- Gives a rotary shaft seal a durable surface to run on, at the base joint of a robot arm.
- Datum: the flat shoulder at the foot of the base's neck.
- The neck is cast aluminium, 174 mm in diameter and 13 mm high, with a 7 mm wall.
- The seal is 180 × 195 × 8 mm. It sits from 2 to 10 mm above the datum and turns with the housing above.
- That housing comes down over the neck with the seal already in it.
- Above the seal the housing leaves a bore of 184 mm.
- Speed up to 380°/s, both ways, with grit and coolant outside.
- It must stay tight on the neck from 0 to 45 °C.
- Yearly need: 400.

Grit under the lip would soon groove cast aluminium, so the track is a separate steel ring. I turn it from C45, harden it and then grind both the bore and the 180 mm outside, as so thin a ring warps in hardening by more than the fit allows. The wall is 3 mm.

The ring is 13 mm high, like the neck. Its track stays cylindrical up to 10 mm, which covers the whole seal. The last 3 mm fall away in a 30° cone, which opens the lip as the housing comes down. The free lip of a seal this size measures about 178 mm. A 20° cone over 2 mm would end at 178.5 mm, where the lip can catch and fold. This one comes down to 176.5 mm, and its top edge is rounded by 0.5 mm.

It is shrunk on with 0.08 mm of interference and needs no screws. At 0 °C the aluminium neck shrinks about 0.04 mm more than the steel, so half the grip remains. At room temperature the hoop stress is at most 210,000 × 0.08 / 174 = 97 N/mm², low for this steel.

CAD program (CadQuery, mm):

```python
"""J1 sleeve."""

import math
import cadquery as cq

LEAD_IN = 0.5
CONE = math.tan(math.radians(30))  # the lead-in that a seal's lip rides up
LIP_ROUND = 0.5  # on the edge that the lip meets first
SHRUNK = 0.08
BASE_TOP = 197
NECK_D = 174
NECK_TOP = 210
J1_SEAL = 180, 195, 8
J1_SLEEVE = NECK_D, J1_SEAL[0], NECK_TOP - BASE_TOP, 3  # seat, track, length, cone; its top must be smaller than the free lip, about 178

seat, track, length, cone = J1_SLEEVE
inner, outer = (seat - SHRUNK) / 2, track / 2

result = (
    cq.Workplane("XZ")
    .polyline([(inner, 0), (outer, 0), (outer, length - cone), (outer - cone * CONE, length), (inner, length)])
    .close()
    .revolve(360, (0, 0), (0, 1))
    .faces("<Z").edges().chamfer(LEAD_IN)
    .faces(">Z").edges(cq.selectors.RadiusNthSelector(0)).chamfer(LEAD_IN)
    .faces(">Z").edges(cq.selectors.RadiusNthSelector(-1)).fillet(LIP_ROUND)
)
```
